600 a year are needed of this housing for a floating exhaust nozzle, which seals against the floor of a wafer pod.

Heights are from the top face of the seat plate, which is 2 mm thick with a 17 mm hole.

- The nozzle is a PEEK piston, 11.95 in diameter from -13 to +2 when raised, with a 10.8 neck above. It can move down 4, of which a seated pod takes 3, and must be stopped at the top against a spring of 1.9 N.
- The piston fit is the only gas seal between nozzle and housing. It runs without grease.
- The nozzle carries a rubber pad, 26 across, with its underside at +8 when raised.
- Below, a hose fitting with a G3/8 socket, 8 deep, screws on. Its floor, at -17, seals on the housing's lower end and is the piston's lower stop.
- A G3/8 lock nut, 5 thick, is tightened from below while the part is held from above.
- Clean nitrogen and pod air pass through it.

Every feature but the grip for a tool is round about one axis, so this is a turned part. I use 316L because it touches clean gas and gives the dry PEEK piston a hard, smooth bore.

The bore is 12 mm from the lower end up to +2, a play of 0.05 on the piston over its full 15 mm. That long, close fit seals the piston. At the top the bore narrows to 11. This lip stops the piston and still clears its 10.8 neck.

The pad's underside comes down to +4 at the end of travel, so the flange may be only 3 high. It is 30 across, which leaves room outside the thread for two 3 mm holes at 24 pitch. They take a pin spanner.

The outside is threaded G3/8 to -17. Nut and hose fitting share it with 2 mm between them. The lower end is turned flat and smooth: inside its chamfer, a ring 1.6 mm wide seals on the fitting's floor. A relief, 14.8 in diameter and 1.5 long, lets the flange seat flat; it leaves 1.4 mm of wall.

The part in CadQuery (millimetres):

```python
"""Float bush."""

import cadquery as cq

SPANNER_HOLE, SPANNER_PITCH = 3, 24  # two holes in the flange, for a pin spanner
BUSH_D = 30
BUSH_FLANGE = 3
FLOAT_TRAVEL = 4
BUSH_L, BUSH_MOUTH, BUSH_RELIEF = 17, 11, (14.8, 1.5)  # G3/8, with a relief under the flange
PISTON_D = 12
PISTON_ZS = (FLOAT_TRAVEL - BUSH_L, 2)
G38 = 16.66
SIDES = (-1, 1)
SPANNER_HOLES = [(s * SPANNER_PITCH / 2, 0) for s in SIDES]


def half_section(*points):
    """Radius and height of a turned piece."""
    return cq.Workplane("XZ").polyline(points).close()


def nozzle_body(d, h, shank_d, shank_l, relief):
    """A flange with holes for a pin spanner, on a threaded shank."""
    r, shank = d / 2, shank_d / 2
    relief_r, relief_h = relief[0] / 2, relief[1]
    return (
        half_section(
            (0, -shank_l),
            (shank - 0.7, -shank_l),
            (shank, 0.7 - shank_l),
            (shank, -relief_h),
            (relief_r, -relief_h),
            (relief_r, 0),
            (r, 0),
            (r, h - 1),
            (r - 1, h),
            (0, h),
        )
        .revolve(360, (0, 0, 0), (0, 1, 0))
        .faces(">Z")
        .workplane(origin=(0, 0, 0))
        .pushPoints(SPANNER_HOLES)
        .hole(SPANNER_HOLE)
    )


result = (
    nozzle_body(BUSH_D, BUSH_FLANGE, G38, BUSH_L, BUSH_RELIEF)
    .faces("<Z")
    .workplane(origin=(0, 0, 0))
    .cboreHole(BUSH_MOUTH, PISTON_D, BUSH_L + PISTON_ZS[1])
)
```
